This round plate carries the foot of a kebab cone on a turning vertical spit. The cone weighs 120 kg (1,180 N) and is about 300 mm across where it stands. The plate lies on a disc of 160 mm diameter with a 24 mm hole, which is fixed to the spit; the 15 mm square spit passes through the middle. Measured from the disc's top, the knife's guide passes over the plate's edge at a height of 13 mm. Burner parts leave a radius of 190 mm free. Gas radiants heat the plate from one side, meat touches it, and it is scrubbed every night. Plan for 300 a year.

Meat contact and nightly scrubbing call for stainless 304 in one smooth piece without corners. A round dish can be spun from a flat blank over a simple former, which suits 300 a year better than a press die.

The diameter is 336 mm, so the flat floor of about 318 mm holds the 300 mm foot. A rim rises 9 mm at 65 degrees and stiffens the edge. With the sheet's thickness it tops out just under 10 mm, so the knife's guide passes 3 mm above it. The bend has an inner radius of 5 mm, which a cloth can clean.

The floor overhangs the 160 mm disc. Taken as a free strip, it bends with 65 N mm per mm at the disc's edge, and at 2 mm thick that is 6 x 65 / 4 = 97 MPa. The 24 mm hole matches the disc's and clears the spit's corners. The rim's edges are broken 0.2 mm for the hands.

The model, in build123d:

```python
"""Meat plate."""

import math
from build123d import *

Z = Vector(0, 0, 1)


def tan(angle):
    return math.tan(math.radians(angle))


EDGE = 0.2  # the break on both edges of the rim
PLATE_D = 336
PLATE_RIM = 9
PLATE_T = 2


def beside(points, t):
    """The line that runs t to the left of a line through points."""
    path = [Vector(*point) for point in points]
    lefts = [Z.cross(b - a).normalized() for a, b in zip(path, path[1:])]
    return [p + (a + b) * (t / (1 + a.dot(b))) for p, a, b in zip(path, lefts[:1] + lefts, lefts + lefts[-1:])]


PLATE_HOLE, PLATE_SLOPE = 24, 65
PLATE_SECTION, PLATE_BEND = [(PLATE_HOLE / 2, 0), (PLATE_D / 2 - PLATE_RIM / tan(PLATE_SLOPE), 0), (PLATE_D / 2, PLATE_RIM)], 5

outer, inner = PLATE_SECTION, beside(PLATE_SECTION, PLATE_T)
with BuildPart() as plate:
    with BuildSketch(Plane.XZ) as section:
        Polygon(*outer, *[(p.X, p.Y) for p in inner[::-1]], align=None)
        fillet(section.vertices().sort_by_distance(inner[1])[0], PLATE_BEND)
        fillet(section.vertices().sort_by_distance((*outer[1], 0))[0], PLATE_BEND + PLATE_T)
        chamfer(section.vertices().sort_by(Axis.X)[-2:], EDGE)
    revolve(axis=Axis.Z)

result = plate.part
```
